- Carries the code disc of an optical encoder and is driven by a coupling, up to 3,000 rpm.
- Datum: the shoulder against the rear bearing; plus is toward the coupling.
- Two bearings, 8 x 16 x 5 mm, with a 4 mm sleeve between: 0 to +14 mm. The bearings are bonded on.
- Coupling disc from +14 to +20 mm: bore 8.06 mm with a flat 3.56 mm from the axis.
- Glass code disc, 46 mm across, 12 mm bore, 1 mm thick. Its seat is at -3 mm, within 0.02 mm, as this sets the sensor's read gap.
- A magnet, 6 mm across and 2 mm thick, magnetised across its diameter, faces chips whose tops are at -4.64 mm.
- The bearings sit in a fixed boss, 23 mm across, that ends at 0.
- Warm, up to 100 °C; 20,000 a year.

All but one flat is round about one axis, so it is turned from bar and the flat is milled. Stainless 303 cuts well, does not rust and is hardly magnetic, so it leaves the magnet's field alone.

The 7.97 mm shank leaves 0.03 mm for the bond in the bearings. Its last 6 mm has a flat, 3.5 mm from the axis, that drives the coupling disc.

The shoulder is a neck only 10 mm across, so it touches the bearing's inner ring and not the outer. It is 1 mm long and holds the 19 mm flange clear of the fixed boss. The flange, 2 mm thick, gives the glass a wide seat to be bonded to, and an 11.94 mm pilot centres it.

The pilot ends flush with the disc at -4 mm, and the magnet is sunk flush in it, which leaves 0.64 mm to the chips. For the disc's side the piece is held on its bearing seat, so that the disc runs true.

The part in build123d (millimetres):

```python
"""Encoder spindle."""

from build123d import *

FLANGE_T = 12
COLLAR_L = 5
FRAME_L = 81.5
BRACKET_L = 28.5
HOUSING_L = 30
PAD_H = 6.5
FRAME_AT = -FLANGE_T - COLLAR_L
BRACKET_AT = FRAME_AT - FRAME_L
HOUSING_AT = BRACKET_AT - BRACKET_L
BACK_AT = HOUSING_AT - HOUSING_L
PLATE_AT = BACK_AT - PAD_H
SPIGOT_L = 5
SMALL_BEARING = (8, 16, 5, 2.4, 9)  # 688
GLUE = 0.03
SMALL_SHOULDER = 1.5
SMALL_BEARING_AT = PLATE_AT + SPIGOT_L - SMALL_SHOULDER
SLEEVE_L = 4
SPINDLE_AT = SMALL_BEARING_AT - 2 * SMALL_BEARING[2] - SLEEVE_L  # its shoulder
SPINDLE_NECK_D, SPINDLE_NECK, SPINDLE_FLANGE_D, SPINDLE_FLANGE = 10, 1, 19, 2
CODE_BORE = 12
CODE_T = 1
CODE_AT = SPINDLE_AT - SPINDLE_NECK - SPINDLE_FLANGE
SPINDLE_PILOT = CODE_T  # pilot and turn magnet end flush with the code disc, clear of the chips
TURN_MAGNET_D, TURN_MAGNET_T = 6, 2
BAR_T = 3
BAR_HUB_L = 3
BAR_H = BAR_T + BAR_HUB_L
TAIL_D, TAIL_FLAT = SMALL_BEARING[0], 3.5  # the flat that drives the coupling disc, from the axis


def outline(points):
    """A sketch through corners (x, y) or (x, y, radius)."""
    flat = [p[:2] for p in points]
    area = sum(a[0] * b[1] - a[1] * b[0] for a, b in zip(flat, flat[1:] + flat[:1]))
    with BuildSketch() as shape:
        Polygon(*(flat if area > 0 else flat[::-1]), align=None)
        for radius in {p[2] for p in points if len(p) > 2}:
            fillet([shape.vertices().sort_by_distance((*p[:2], 0))[0] for p in points if p[2:] == (radius,)], radius)
    return shape.sketch


def section(*points):
    """A half section (r, z) to revolve about z."""
    return Plane.XZ * outline(list(points))


SPINDLE_L = SMALL_BEARING_AT + BAR_H - SPINDLE_AT
SPINDLE_END = CODE_AT - SPINDLE_PILOT - SPINDLE_AT
SPINDLE_R, SPINDLE_FACE, SPINDLE_PILOT_R = (TAIL_D - GLUE) / 2, CODE_AT - SPINDLE_AT, CODE_BORE / 2 - GLUE
SPINDLE_FRONT = [(SPINDLE_R - 0.4, SPINDLE_L), (SPINDLE_R, SPINDLE_L - 0.4), (SPINDLE_R, 0), (SPINDLE_NECK_D / 2, 0), (SPINDLE_NECK_D / 2, -SPINDLE_NECK), (SPINDLE_FLANGE_D / 2, -SPINDLE_NECK), (SPINDLE_FLANGE_D / 2, SPINDLE_FACE)]
SPINDLE_REAR = [(SPINDLE_PILOT_R - 0.3, SPINDLE_END), (SPINDLE_PILOT_R, SPINDLE_END + 0.3), (SPINDLE_PILOT_R, SPINDLE_FACE)]
MAGNET_POCKET_D = TURN_MAGNET_D + 0.1

with BuildPart() as spindle:
    revolve(section((0, SPINDLE_L), *SPINDLE_FRONT, *SPINDLE_REAR[::-1], (0, SPINDLE_END)), Axis.Z)
    with Locations((0, 0, SPINDLE_END)):
        Hole(MAGNET_POCKET_D / 2, TURN_MAGNET_T)
    with Locations((TAIL_FLAT, 0, SPINDLE_L)):
        Box(TAIL_D, TAIL_D, BAR_H, align=(Align.MIN, Align.CENTER, Align.MAX), mode=Mode.SUBTRACT)

result = spindle.part
```
